We need the fixed, internally toothed ring of a strain wave reducer, 5,000 a year. Heights are from its seat on the inner ring.

- Inner ring: 47 mm locating bore, 2.4 deep, with an O-ring at its mouth. It has twenty M3 threads on a 54 mm circle, 18° apart. Sixteen take the customer's screws; those at 0, 90, 180 and 270° are ours, for holding the unit together.
- Motor plate: lies on the front face, which must be clear of screw heads, and locates on 60 mm h6.
- Flexspline: 160 teeth, from −1.7 to +6.3, one of them at −126°. Tips 43.3 mm, tapering behind +1.8 to 43.0 at the rear end, where it lifts less and full teeth would strike; roots 42.47. Each flank is two arcs of radius 0.4 that meet at 8° on radius 21.48, where the tooth is 0.42 thick. At its front end it lifts by 0.29 at two opposite places and drops by as much between them.

It moves on two teeth per wave turn. Torque reaches 87 N m, in grease.

Two teeth per turn against 160 means 162 here. Each gap is the flexspline's tooth lifted by 0.29 mm. Tips on 43.2 mm stay 0.07 off the lifted roots and clear the dropped teeth by 0.24 at the front end.

Ductile iron suits greased sliding against steel, and it comes as hollow bar, so little is turned away. The teeth run straight through, so a broach can cut them all. If a fifth of them share 87 N m, each carries 4,000 / 32 = 125 N.

The body is 6.5 mm high, which puts the motor plate 0.2 clear of the flexspline. A 2 mm spigot, 0.02 under the 47 mm bore, centres it.

Twenty 3.5 mm holes pass the screws. Four have pockets 3.7 deep, which sink a 3 mm head and leave a 2.8 floor. A round pocket 6.5 wide would reach radius 30.25 and just break the rim, so the pockets run straight out through it.

The model, in build123d:

```python
"""Circular spline."""

from math import copysign, cos, degrees, radians, sin, sqrt
from build123d import *

FLANGE_T = 3
OUTER_H = 16
SPLINE_LIFT = 1  # the inner ring stands so far above the outer ring
SPLINE_D = 60  # fixed register, h6
SPLINE_H = 6.5
EDGE = 0.4  # chamfer of outer edges
BREAK = 0.2  # chamfer of hole mouths and small edges
PILOT_PLAY = 0.02  # on the diameter, off each spigot; spigots and seats are ground
HEAD_H = 3
HOLE_D = 3.5
SPLINE_PCD = 54
SPLINE_HOLES = 20
FRONT_SCREWS = 4
POCKET_W = 6.5
POCKET_DEPTH = 3.7
FLEX_TEETH = 160
SPLINE_TEETH = FLEX_TEETH + 2
WAVE = 0.25  # the cam's lift at its long axis, and its drop at the short one
FLEX_TIP_D = 43.3
SPLINE_TIP_D = 43.2
FLANK_R = 0.4
FLANK_ANGLE = 8  # pressure angle where the arcs meet
TOOTH_T = 0.42  # thickness there
SPLINE_PILOT_D = 47
SPLINE_PILOT_H = 2
FLEX_RECESS = 0.2  # its open end, below the circular spline's face
FLANGE_PILOT_H = 1.1
DIAPHRAGM_GAP = 0.6  # behind the inner ring
RACE_Z = 7  # above the outer ring's rear face
CAM_ANGLE = -126  # long axis and keyway
BEARING_W = 6.5
BEARING_RECESS = 0.3
INNER_H = OUTER_H + SPLINE_LIFT - FLANGE_PILOT_H - DIAPHRAGM_GAP
INNER_RACE_Z = RACE_Z - FLANGE_PILOT_H - DIAPHRAGM_GAP
Z_FLANGE = HEAD_H
Z_OUTER = Z_FLANGE + FLANGE_T
Z_RACE = Z_OUTER + RACE_Z
Z_INNER = Z_RACE - INNER_RACE_Z
Z_SPLINE = Z_INNER + INNER_H
Z_FACE = Z_SPLINE + SPLINE_H
Z_BALLS = Z_FACE - BEARING_RECESS - BEARING_W / 2
Z_DIAPHRAGM = Z_OUTER + FLANGE_PILOT_H
END_LIFT = WAVE * (Z_FACE - FLEX_RECESS - Z_DIAPHRAGM) / (Z_BALLS - Z_DIAPHRAGM)
FLANK_MIDDLE = (FLEX_TIP_D / 2 + SPLINE_TIP_D / 2 - END_LIFT) / 2  # where the flexspline's arcs meet: half the working depth


def polar(radius, angle):
    return radius * cos(radians(angle)), radius * sin(radians(angle))


def toothed(inside_d, outside_d, lift, count, internal):
    """The face within a gear's outline: flanks between the two diameters, flat tips and round roots. Lifted, the flexspline's teeth become the circular spline's gaps."""
    middle, lean = FLANK_MIDDLE + lift, radians(FLANK_ANGLE)

    def place(angle, side, radius):
        rise = radius - middle
        narrowing = FLANK_R * (cos(lean) - sqrt(1 - (sin(lean) + abs(rise) / FLANK_R) ** 2))
        return polar(radius, angle + side * degrees((TOOTH_T / 2 - copysign(narrowing, rise)) / radius))

    def flank(k, side):
        spans = (inside_d / 2, middle), (middle, outside_d / 2)
        return [Edge.make_three_point_arc(*(place(CAM_ANGLE + k * 360 / count, side, r) for r in (a, (a + b) / 2, b))) for a, b in spans]

    def close(start, heading, end, root):
        return Edge.make_tangent_arc(start, heading, end) if root else Edge.make_line(start, end)

    edges = []
    for k in range(count):
        rising, falling, following = flank(k, -1), flank(k, 1), flank(k + 1, -1)
        edges += [*rising, close(rising[1] @ 1, rising[1] % 1, falling[1] @ 1, internal)]
        edges += [*falling[::-1], close(falling[0] @ 0, -(falling[0] % 0), following[0] @ 0, not internal)]
    return Face(Wire(edges))


def spline_teeth():
    """The flanks end where the lifted flexspline's tips reach; in both gears the round roots lie beyond the flanks, and give the tips their clearance."""
    return toothed(SPLINE_TIP_D, FLEX_TIP_D + 2 * END_LIFT, END_LIFT, SPLINE_TEETH, internal=True)


outside, pilot, bore = SPLINE_D / 2, (SPLINE_PILOT_D - PILOT_PLAY) / 2, SPLINE_TIP_D / 2 - 0.1
with BuildPart() as spline:
    with BuildSketch(Plane.XZ):
        Polygon(
            (bore, -SPLINE_PILOT_H), (pilot - EDGE, -SPLINE_PILOT_H), (pilot, EDGE - SPLINE_PILOT_H), (pilot, 0),
            (outside - BREAK, 0), (outside, BREAK), (outside, SPLINE_H - EDGE), (outside - EDGE, SPLINE_H), (bore, SPLINE_H), align=None)
    revolve(axis=Axis.Z)
    with Locations((0, 0, SPLINE_H)), PolarLocations(SPLINE_PCD / 2, SPLINE_HOLES):
        CounterSinkHole(HOLE_D / 2, HOLE_D / 2 + BREAK, SPLINE_H, 90)
    # Screw pockets, open to the rim, with a broken edge
    with BuildSketch(Plane.XY.offset(SPLINE_H)):
        with PolarLocations((SPLINE_PCD + POCKET_W) / 2, FRONT_SCREWS):
            SlotCenterToCenter(POCKET_W, POCKET_W)
    extrude(amount=-POCKET_DEPTH, mode=Mode.SUBTRACT)
    with BuildSketch(Plane.XY.offset(SPLINE_H)):
        with PolarLocations((SPLINE_PCD + POCKET_W) / 2, FRONT_SCREWS):
            SlotCenterToCenter(POCKET_W, POCKET_W + 2 * BREAK)
    extrude(amount=-2 * BREAK, taper=45, mode=Mode.SUBTRACT)
    with BuildSketch(Plane.XY.offset(-SPLINE_PILOT_H)):
        add(spline_teeth())
    extrude(amount=SPLINE_PILOT_H + SPLINE_H, mode=Mode.SUBTRACT)

result = spline.part
```
